Two toothed belts, each 50 mm wide, lie side by side on the back of a sliding X-ray arm, and this roller presses on their smooth backs to lead them up to a flanged drive pulley. Measured from the roller's middle, the belts cover 6 to 56 mm on either side and may wander by 1 mm; they wrap it by about 80°, pull up to 2 kN together, and must not be bent round less than 60 mm diameter. It turns on a fixed axle, 19 mm thick in the middle, with shoulders 100 mm apart for two 6002 bearings (15 x 32 x 9 mm), between walls 224 mm apart; 400 are needed a year.

The belts set the diameter: 60 mm is the least their backs allow, and I take 70. At 80° of wrap the load is 2 x 2 kN x sin 40° = 2.6 kN, shared by two bearings.

I put a bearing in each end, flush with the face. With the axle's shoulders 100 mm apart, that makes the roller 100 + 2 x 9 = 118 mm long. Less its chamfer, the rim then reaches 58.5 mm from the middle, 1.5 mm past a belt that has wandered. It stays plain, since the flanged pulley already guides the belts.

It is turned from 6061 bar. The seats are 31.98 mm, a light press on the 32 mm outer rings. Between them the bore drops to 25 mm, which gives each ring a 3.5 mm shoulder and clears the axle by 3 mm all round. Small chamfers at both ends start the bearings.

CAD program (CadQuery, mm):

```python
"""Idler."""

import cadquery as cq

IDLER_D = 70
IDLER_W = 118
IDLER_BORE = 25
IDLER_SEAT = 31.98


def idler_section():
    r, seat, w = IDLER_D / 2, IDLER_SEAT / 2, IDLER_W / 2
    half = [(IDLER_BORE / 2, w - 9), (seat, w - 9), (seat, w - 0.5), (seat + 0.5, w), (r - 0.5, w), (r, w - 0.5)]  # seats of two 6002, N7; the belts' backs run on a plain rim
    return [(a, -z) for a, z in half[::-1]] + half


idler = cq.Workplane("XZ").polyline(idler_section()).close().revolve(360, (0, 0), (0, 1))

result = idler
```
